- Guides both jaws of an electric gripper and closes its top. Datum: centre of the underside; X is the jaws' travel.
- Two slides, 10 mm wide, at y = ±14, each on two rows of 4.5 mm balls 5.5 mm to either side, at z = 12. Fingers sweep over at z = 18.
- Under each slide hangs a rack, 40 mm long, from z = 1.2 to 8.2, moving ±16.25 mm. The head must stop it just beyond.
- Pinion on the axis: 21 mm across, its shaft ending at z = 8.2; its 24 mm bearing reaches z = 0.7.
- Drive plate below: M3 on a 51 mm circle at 72, 108, 252 and 288 degrees; 3 mm dowels at (-20, 0) and (24, 0).
- Housing below: 90 mm round with flats 87 and 65 mm apart; M4 at (±25, ±23.5); 4 mm dowels at (±34, 0).
- Loads: 1,680 N on a ball; 773 N on a stop.
- 500 a year.

A ball at 1,680 N would dent soft steel, so the raceways must be hard, and they are cut straight into the head. 100Cr6 is milled soft, hardened only at the raceways and form-ground there. Threads and dowel holes stay soft.

The head is 16 mm high, 2 mm under the fingers. Its channels are 12 mm wide and 10 mm deep, which leaves 1 mm beside each slide for the balls' cage. Each groove is a pointed arch of 2.34 mm radius, touched at 45 degrees, so a row carries load up, down and sideways. A narrow relief at its root frees the grinding wheel.

Closed troughs in the channel floors take the racks. At 73.1 mm they are 40 + 32.5 mm plus 0.3 mm at each end, so their ends are the stops. Only 1 mm of floor remains under them, and none where the bearing's pocket cuts in.

The second dowel of each pair sits in a short slot, so the spacing needn't match exactly.

The part in build123d (millimetres):

```python
"""Guide head."""

import math
from build123d import *

PITCH = {2: 0.4, 2.5: 0.45, 3: 0.5, 4: 0.7, 5: 0.8, 12: 1.5}
DRILL_POINT = 140
TAP_LEAD, RUN_OUT = 2.5, 1.6  # pitches: the tap's tip beyond the full thread, and drilled hole under that tip
LEAD = 0.3  # lead-in chamfers
SLIP = 0.04
BODY_D = 90
FLAT_X, FLAT_Y = 43.5, 32.5
BROAD_BLEND, NARROW_BLEND = 5, 10
HEAD_SCREWS = [(x, y) for x in (-25, 25) for y in (-23.5, 23.5)]
DOWELS = [(-34, 0), (34, 0)]
DOWEL_D = 4
STROKE = 65
TRAVEL = STROKE / 2
SPARE = 0.3  # travel left at each stop
HEAD_H, HEAD_EDGE = 16, 1
JAW_Y, CHANNEL_W, CHANNEL_H = 14, 12, 10
RACE_H = 12  # the raceways, over the head's underside
BALL_D = 4.5
PRELOAD = 0.001
RACE_R = 0.52 * BALL_D  # each flank is hollow, so that a ball bears on its whole width
RACE_SHIFT = RACE_R - BALL_D / 2 + PRELOAD  # from a ball's centre to the centre of a flank
RELIEF_W, RELIEF = 0.8, 2.5  # grinding relief, from a ball's centre
TROUGH_FLOOR, TROUGH_R = 1, 2.6  # each rack hangs in a trough whose ends stop it
BEARING_ROOM_D, BEARING_ROOM_H, PINION_ROOM_D, PINION_ROOM_H = 25, 1.5, 22, 8.5
HEAD_THREAD, DOWEL_HOLE, DOWEL_SLOT = 5.5, 4, 1  # the second dowel of each pair stands in a short slot
SLIDE_W = 10
ROW_Y = (CHANNEL_W + SLIDE_W) / 4
RACK_L = 40
PLATE_PCD = 51
PLATE_ANGLES = (72, 108, 252, 288)
PLATE_DOWELS = [(-20, 0), (24, 0)]
PLATE_DOWEL_D = 3
DIAGONALS = (45, 135, 225, 315)
UP = (Align.CENTER, Align.CENTER, Align.MIN)
DOWN = (Align.CENTER, Align.CENTER, Align.MAX)


def on_circle(pcd, angles):
    return [(pcd / 2 * math.cos(math.radians(a)), pcd / 2 * math.sin(math.radians(a))) for a in angles]


def outline(points, plane=Plane.XZ):
    """A closed sketch through the points; on XZ it is the half section of a turned piece."""
    with BuildSketch(plane) as sketch:
        with BuildLine():
            Polyline(*points, close=True)
        make_face()
    return sketch.sketch


def rims(part, *circles):
    """The circular edges about Z with these diameters and heights."""
    return [e for e in part.edges().filter_by(GeomType.CIRCLE) for d, z in circles
            if abs(2 * e.radius - d) < 1e-4 and (e.arc_center - Vector(0, 0, z)).length < 1e-4]


def point_length(d):
    return d / 2 / math.tan(math.radians(DRILL_POINT / 2))


def drilled(d, depth):
    """A blind hole with the drill's point, at the current locations."""
    with BuildPart(mode=Mode.PRIVATE) as tool:
        revolve(outline([(0, 0), (d / 2, 0), (d / 2, -depth), (0, -depth - point_length(d))]), Axis.Z)
    add(tool.part, mode=Mode.SUBTRACT)


def sunk(d, depth):
    """A flat-bottomed hole at the current locations."""
    Cylinder(d / 2, depth, align=DOWN, mode=Mode.SUBTRACT)


def tapped(m, depth):
    """A blind thread that is full to this depth, with the tap's lead and the drill's run-out, at the current locations."""
    drilled(m - PITCH[m], depth + (TAP_LEAD + RUN_OUT) * PITCH[m])
    sunk(m, depth + TAP_LEAD * PITCH[m])


def dowel_seats(pair, d, depth, z=0):
    """What two dowels need in a face that looks down: a reamed hole, and a short slot in line with it, both with a lead-in."""
    hole, slot = (Vector(*point, z) for point in pair)
    seat = d + SLIP / 2
    with BuildPart(mode=Mode.PRIVATE) as seats:
        with BuildSketch(Plane(slot, slot - hole, (0, 0, 1))):
            SlotCenterToCenter(DOWEL_SLOT, seat + 2 * LEAD)
            with Locations((-(slot - hole).length, 0)):
                Circle(seat / 2 + LEAD)
        extrude(amount=LEAD, taper=45)
        extrude(seats.faces().group_by(Axis.Z)[-1], depth - LEAD)
    with from_below(pair[:1], z):
        drilled(round(seat - 0.2, 1), depth + 1)
    add(seats.part, mode=Mode.SUBTRACT)


def from_below(points, z=0):
    return Locations(*[Location((x, y, z), (180, 0, 0)) for x, y in points])


PLATE_SCREWS = on_circle(PLATE_PCD, PLATE_ANGLES)


def raceways(rows):
    """Across each row of balls: a pointed arch to either side, touched at 45 degrees, with a relief at its root."""
    with BuildSketch() as arch:
        Rectangle(2 * RACE_R, 2 * RACE_R)
        for angle in DIAGONALS:
            with PolarLocations(RACE_SHIFT, 1, angle):
                Circle(RACE_R, mode=Mode.INTERSECT)
    with BuildSketch(Plane.YZ) as ways:
        with Locations(*rows):
            add(arch.sketch)
            Rectangle(2 * RELIEF, RELIEF_W)
    return ways.sketch


TROUGH_L = RACK_L + TRAVEL + 2 * SPARE

with BuildPart() as head:
    with BuildSketch() as plan:
        Circle(BODY_D / 2)
        Rectangle(2 * FLAT_X, 2 * FLAT_Y, mode=Mode.INTERSECT)
        fillet([v for v in plan.vertices() if abs(abs(v.Y) - FLAT_Y) < 1e-4], BROAD_BLEND)
        fillet([v for v in plan.vertices() if abs(abs(v.X) - FLAT_X) < 1e-4], NARROW_BLEND)
    extrude(amount=HEAD_H)
    fillet(head.edges().group_by(Axis.Z)[-1], HEAD_EDGE)
    with Locations((0, -JAW_Y, HEAD_H), (0, JAW_Y, HEAD_H)):
        Box(BODY_D, CHANNEL_W, CHANNEL_H, align=DOWN, mode=Mode.SUBTRACT)
    extrude(raceways([(y + row, RACE_H) for y in (-JAW_Y, JAW_Y) for row in (-ROW_Y, ROW_Y)]), BODY_D / 2, both=True, mode=Mode.SUBTRACT)
    with BuildSketch(Plane.XY.offset(TROUGH_FLOOR)):
        with Locations((0, -JAW_Y), (0, JAW_Y)):
            RectangleRounded(TROUGH_L, CHANNEL_W, TROUGH_R)
    extrude(amount=HEAD_H - CHANNEL_H - TROUGH_FLOOR, mode=Mode.SUBTRACT)
    Cylinder(BEARING_ROOM_D / 2, BEARING_ROOM_H, align=UP, mode=Mode.SUBTRACT)
    Cylinder(PINION_ROOM_D / 2, PINION_ROOM_H, align=UP, mode=Mode.SUBTRACT)
    chamfer(rims(head, (BEARING_ROOM_D, 0)), LEAD)
    with from_below(HEAD_SCREWS):
        tapped(4, HEAD_THREAD)
    with from_below(PLATE_SCREWS):
        tapped(3, HEAD_THREAD)
    dowel_seats(DOWELS, DOWEL_D, DOWEL_HOLE)
    dowel_seats(PLATE_DOWELS, PLATE_DOWEL_D, DOWEL_HOLE)

result = head.part
```
